Cables run along the inside of a machine bed and need something to lie in.

- The left run is 4,170 mm long, the right one 2,085 mm. Both start at the bed's rear end.
- They rest on the sills of cross walls, which stand 0, 1,040, 2,060, 3,100 and 4,100 mm from that end. The walls are steel.
- The lowest opening over a sill is 36 mm high and 760 mm wide.
- The larger loom is 155 mm wide and 27 mm deep, and weighs about 3 kg/m. Cables must lie flat, without sharp bends at the sides.
- Wood dust gets in, and nobody steps on it.
- Enough is needed for 30 machines a year.

The left run is twice the right one, so a single length of 2,085 mm serves three times. That makes 90 equal pieces a year.

A channel folded from 2.28 mm sheet is stiff enough and needs only two bends. It is 180 mm wide outside. Between the bend radii about 170 mm of flat floor remains for the 155 mm loom. The sides are 30 mm high: they hold the 27 mm loom and pass the 36 mm opening with 6 mm to spare.

The front length on the left ends 1,015 mm past its last sill, since the joint falls just short of the next wall. With its own 4.2 kg/m and the cables it droops 0.072 x 1015⁴ / (8 x 210,000 x 29,600) = 1.5 mm, and about as much again if the sill lets it tilt. That harms no cable.

S235 can be welded straight to the sills.

The model, in OpenSCAD:

```openscad
// Cable trough.

$fn = 96;

T2 = 2.28;
BEND_R = 2.5;
TROUGH_W = 180;
TROUGH_H = 30;
TROUGH_L = 2085;
eps = 0.01;

// A rectangle standing on y = 0, with its two lower corners rounded.
module round_bottom(w, h, r) {
    hull() {
        for (side = [-1, 1])
            translate([side * (w / 2 - r), r])
                circle(r);
        translate([-w / 2, r])
            square([w, h - r]);
    }
}

// The section of a folded sheet: a channel of outer size w x h, open at the top.
module folded(w, h, t, r) {
    difference() {
        round_bottom(w, h, r + t);
        translate([0, t])
            round_bottom(w - 2 * t, h - t + eps, r);
    }
}

translate([0, TROUGH_L, 0])
    rotate([90, 0, 0])
        linear_extrude(TROUGH_L)
            folded(TROUGH_W, TROUGH_H, T2, BEND_R);
```
